- A pool robot's scrubbing brush needs a journal at its undriven end.
- Measured along the brush's axis from the robot's mid-plane: the brush's core ends at 135 mm, the bearing runs from 135.4 to 151.4, and a closed wall stands at 154.7.
- The core is PVC tube with a hexagon bore of 10 mm across flats.
- The bearing is a closed acetal ring. Its bore is 11.97 mm at the inner end and widens to 12.3. It is put on from the core's side before the journal joins the core.
- Load: 0.7 N m at the brush's 28 mm radius, so 25 N at most; 137 rpm, both ways.
- Water with grit and chlorine, no grease.
- 20,000 pieces a year, fitted without screws.

With 25 N on 12 x 16 mm the bearing pressure is only 0.13 MPa, so plain acetal running in water will do. Acetal on acetal is not the best pair for wear, and that remains to be tested.

A hexagon spigot, 14 mm long and 0.08 mm oversize at its root, is pressed into the core. Its draft of 0.6 degrees takes it down to 9.79 mm across flats at the tip, so only the 4 mm or so next to the root grip. It needs no pin: the journal ends at 154 mm, and the wall 0.7 mm beyond stops it long before the spigot could leave the core.

The journal widens outward by 0.6 degrees. That is its moulding draft, and it follows the bearing's bore with about 0.12 mm of play on the radius. Cores from both ends leave a 3 mm web between them, so there is no thick section to sink. The mould parts at the end face, so no parting line crosses the running surface.

The part in OpenSCAD (millimetres):

```openscad
// Brush journal. The tub's right wall keeps it in the core.

$fn = 96;

DRAFT = 1;
LEAST_DRAFT = 0.6;
MIDDLE_HALF = 135;
CORE_BORE = 10;
BRUSH_JOURNAL = 12;
TUB_Y = 158;
TUB_WALL = 4;

end = TUB_Y - TUB_WALL;
eps = 0.01;

// A hexagonal prism that narrows as it goes down from z = 0, flats across at its top.
// It runs on above z = 0 by eps.
module hexagon_spigot(flats, height, draft = DRAFT) {
    translate([0, 0, -height])
        cylinder(h = height + eps,
                 r1 = (flats / 2 - height * tan(draft)) / cos(30),
                 r2 = (flats / 2 + eps * tan(draft)) / cos(30),
                 $fn = 6);
}

// A round core pin that rises from z = 0, tip across at its free end.
// Its root runs on below z = 0 by eps.
module post(length, tip, draft = DRAFT) {
    translate([0, 0, -eps])
        cylinder(h = length + eps,
                 r1 = tip / 2 + (length + eps) * tan(draft),
                 r2 = tip / 2);
}

// A journal, whose hexagon is pressed into the brush's core.
module brush_stub(end) {
    r = BRUSH_JOURNAL / 2;
    length = end - MIDDLE_HALF;

    difference() {
        union() {
            translate([0, 0, MIDDLE_HALF])
                cylinder(h = length, r1 = r - 0.14, r2 = r - 0.14 + length * tan(LEAST_DRAFT));
            translate([0, 0, MIDDLE_HALF])
                hexagon_spigot(CORE_BORE + 0.08, 14, LEAST_DRAFT);
        }
        translate([0, 0, MIDDLE_HALF - 14])
            post(13, 5.2);
    }
}

difference() {
    brush_stub(end);
    translate([0, 0, end])
        mirror([0, 0, 1])
            post(end - MIDDLE_HALF - 2, 5.8, LEAST_DRAFT);
}
```
